A robot's lower arm has a round service opening of 270 mm at its shoulder, which must be closed against dust while a cable harness 40 mm thick enters through its centre. The machined rim round the opening is 308 mm across and has four M6 threads on a 290 mm circle; the harness passes in a rubber grommet made for a 60 mm hole in 3 mm sheet. It carries no load beyond a knock or a hand leaning on it, comes off for service, and is needed 60 times a year.

This is a lid with no load, so flat sheet is enough. The grommet's groove asks for 3 mm, and at that thickness the disc is stiff enough for a hand to lean on.

The outside is 310 mm. That laps the opening by 20 mm all round and ends within 1 mm of the rim's edge. The four holes are 6.6 mm, and the central hole is 60 mm for the grommet.

Laser cutting makes the outline and all holes from DC01 in one pass, with no bends and no machining. Edges are broken by hand before it is painted.

CAD program (OpenSCAD, mm):

```openscad
// Shoulder cover.

$fn = 256;

HUB_MOUTH = 270;
COVER_T = 3;
CLEARANCE = 6.6;  // hole for M6
GROMMET_D = 60;
eps = 0.01;

// A bolt circle that straddles the axes.
module ring(d, count) {
    for (k = [0 : count - 1])
        rotate((k + 0.5) * 360 / count)
            translate([d / 2, 0])
                children();
}

module drum(d, h, bore) {
    difference() {
        cylinder(d = d, h = h);
        translate([0, 0, -eps])
            cylinder(d = bore, h = h + 2 * eps);
    }
}

difference() {
    drum(HUB_MOUTH + 40, COVER_T, GROMMET_D);
    ring(HUB_MOUTH + 20, 4)
        translate([0, 0, -eps])
            cylinder(d = CLEARANCE, h = COVER_T + 2 * eps);
}
```
